The backlash of a hypoid ring gear is set by how far it stands from its bearing, and castings and gears vary from one robot to the next. Your part goes between them and makes up the difference, nominally a little under 0.5 mm. The bearing's inner ring has a bore of 35, ends at a diameter of 57.5, and has eight M4 threads on a circle of 45. The outer ring stands still, from a diameter of 65 outward. The gear has a hub of just under 35 that enters the bore, and a flat land out to 58. Eight screws of class 12.9 clamp the joint with about 7 kN each, and it reverses under 110 N m in grease. Fitters choose by trial, so 60 robots a year need a range to pick from.

A fitter needs to change the gap in small steps without machining anything. So this is a flat ring cut by laser from graded 304 shim stock: 0.46 thick in the middle of the range, with the same outline in every other thickness.

The bore is 35.3, so the ring drops over the gear's hub. The outside is 57, just inside the inner ring's edge at 57.5, so it can't rub on the standing outer ring.

Eight holes of 4.5 on the 45 circle pass the M4 screws. I keep the ring full rather than cut it into separate washers: it leaves about 1,450 mm² under a clamp force of 56 kN, or 39 MPa. Hard stock doesn't settle at that, and the backlash stays as set. It is brushed after cutting, because one burr would tilt the gear.

The part in build123d (millimetres):

```python
"""J5 ring shim."""

from collections import namedtuple
from build123d import *

WAYS = {"+X": (1, 0, 0), "-X": (-1, 0, 0), "+Y": (0, 1, 0), "-Y": (0, -1, 0), "+Z": (0, 0, 1), "-Z": (0, 0, -1)}


def at(x=0, y=0, z=0, way="+Z", turn=0):
    """A place whose z points that way; its x is the piece's X (Y, if it points along X), turned by turn."""
    return Location(Plane((x, y, z), (0, 1, 0) if way[1] == "X" else (1, 0, 0), WAYS[way])) * Rot(0, 0, turn)


def circle_of(place, circle, count, start=0):
    return [place * Rot(0, 0, start + 360 * k / count) * Pos(circle / 2, 0, 0) for k in range(count)]


CLEARANCE = {3: 3.4, 4: 4.5, 5: 5.5, 6: 6.6, 8: 9, 10: 11, 12: 13.5, 16: 18}  # ISO 273, medium; for M16 it gives 17.5
GEAR_SHIM = 0.46
Bearing = namedtuple("Bearing", "bore od width inner_circle inner_screw inner_count outer_circle outer_screw outer_count", defaults=(0,) * 6)
J5_BEARING = Bearing(35, 95, 15, 45, 4, 8, 83, 4, 8)
TRUNNION_D = 58


def outline(points, place=Location()):
    """A sketch through corners (x, y); a third number rounds that corner, or chamfers it if negative."""
    area = sum(a[0] * b[1] - a[1] * b[0] for a, b in zip(points, [*points[1:], points[0]]))
    with BuildSketch(Plane(place)) as sketch:
        Polygon(*[p[:2] for p in points[:: 1 if area > 0 else -1]], align=None)
        for x, y, *size in points:
            if size and size[0]:
                corner = sketch.vertices().sort_by_distance((x, y, 0))[0]
                fillet(corner, size[0]) if size[0] > 0 else chamfer(corner, -size[0])
    return sketch.sketch


def turned(profile, place=Location(), mode=Mode.ADD):
    """A body of revolution about z through corners (diameter, z)."""
    revolve(outline([(d / 2, *rest) for d, *rest in profile], place * Rot(90, 0, 0)), Axis(place), mode=mode)


def sink(places, profile):
    """Cuts a round tool of that profile at each place."""
    with BuildPart(mode=Mode.PRIVATE) as tool:
        turned(profile)
    with Locations(*places):
        add(tool.part, mode=Mode.SUBTRACT)


def bore(places, d, depth, lead=0, over=0):
    """Flat-bottomed holes down from each place, with a lead-in chamfer; over: how far the tool comes from above."""
    sink(places, [(0, over), *([(d + 2 * lead, 0), (d, -lead)] if lead else [(d, over)]), (d, -depth), (0, -depth)])


def bolt_ring(bore_d, od, thickness, circle, count, size, start=0):
    with BuildPart() as ring:
        turned([(bore_d, 0), (od, 0), (od, thickness), (bore_d, thickness)])
        bore(circle_of(at(z=thickness), circle, count, start), CLEARANCE[size], thickness)
    return ring.part


bearing = J5_BEARING
od = TRUNNION_D - 1
start = 22.5

result = bolt_ring(bearing.bore + 0.3, od, GEAR_SHIM, bearing.inner_circle, bearing.inner_count, bearing.inner_screw, start)
```
